When a heavy robot arm overruns its range at full speed, these buffers must stop it. They are used once and then replaced.

- Datum: a flat seat on a cast lug, with two M6 threads, 14 mm deep and 40 mm apart.
- The moving link's face arrives nearly parallel to the seat and should touch 43.5 mm above it.
- Worst cases: two side by side share 3.8 kJ, with a stroke of 15 mm each; or one alone takes 1.7 kJ in 15.5 mm.
- A slow push of 77 kN, from a motor at peak torque, must not collapse it.
- Neighbouring buffers stand 68 mm apart along the line of the screws.
- The fastening must not carry the blow.
- Works at 0 to 45 °C in dust and spray.
- 1,200 a year, plus spares.

So much energy in so short a stroke calls for a high, nearly even force: 3.8 kJ over 30 mm is 127 kN on average. Rubber starts soft and ends far too hard. A steel tube laid on its side flattens at a steadier load.

I use normalised seamless S355, 44.45 mm outside and 28.575 inside, sawn to 66 mm. Without its holes it collapses at 355 × 7.94² × 66 / 18.26 = 81 kN, just above the slow push. By the same sum the holes bring that to about 70, so a slow push may dent the tube before strain hardening holds it. Hardening must also raise the force to the average, so a drilled sample of each lot is flattened to prove both.

A milled flat, about 13 mm wide, seats the tube and sets its height to 43.5 mm. Two 11 mm holes through the upper wall let the M6 screws and key down to the lower wall, where 5.5 mm is clamped. The blow passes from tube to lug, and the screws only hold the part in place.

CAD program (CadQuery, mm):

```python
"""Stop buffer."""

import cadquery as cq

STOCK = 3  # left on a casting where it is machined
CLEAR = {3: 3.4, 4: 4.5, 5: 5.5, 6: 6.6, 8: 9, 10: 11, 12: 13.5, 16: 17.5, 20: 22}
HEAD = {3: 5.5, 4: 7, 5: 8.5, 6: 10, 8: 13, 10: 16, 12: 18, 16: 24, 20: 30}  # ISO 4762

BUFFER_D, BUFFER_BORE, BUFFER_LENGTH = 44.45, 28.575, 66  # seamless tube 1 3/4 x 5/16 in
BUFFER_HEIGHT, BUFFER_GRIP, BUFFER_SPOTS = 43.5, 5.5, [(-20, 0), (20, 0)]
BUFFER_AXIS = cq.Workplane("YZ", origin=(0, 0, BUFFER_HEIGHT - BUFFER_D / 2))
BUFFER_FLAT = cq.Workplane("XY").box(BUFFER_LENGTH + 2, 14 + 2, STOCK + 2, centered=(True, True, False)).translate((0, 0, -STOCK - 2))
BUFFER_TOP = cq.Workplane("XY", origin=(0, 0, BUFFER_HEIGHT))


def make_stop_buffer():
    return (
        BUFFER_AXIS
        .circle(BUFFER_D / 2)
        .circle(BUFFER_BORE / 2)
        .extrude(BUFFER_LENGTH / 2, both=True)
        .cut(BUFFER_FLAT)
        .copyWorkplane(BUFFER_TOP)
        .pushPoints(BUFFER_SPOTS)
        .cboreHole(CLEAR[6], HEAD[6] + 1, BUFFER_HEIGHT - BUFFER_GRIP)
    )


result = make_stop_buffer()
```
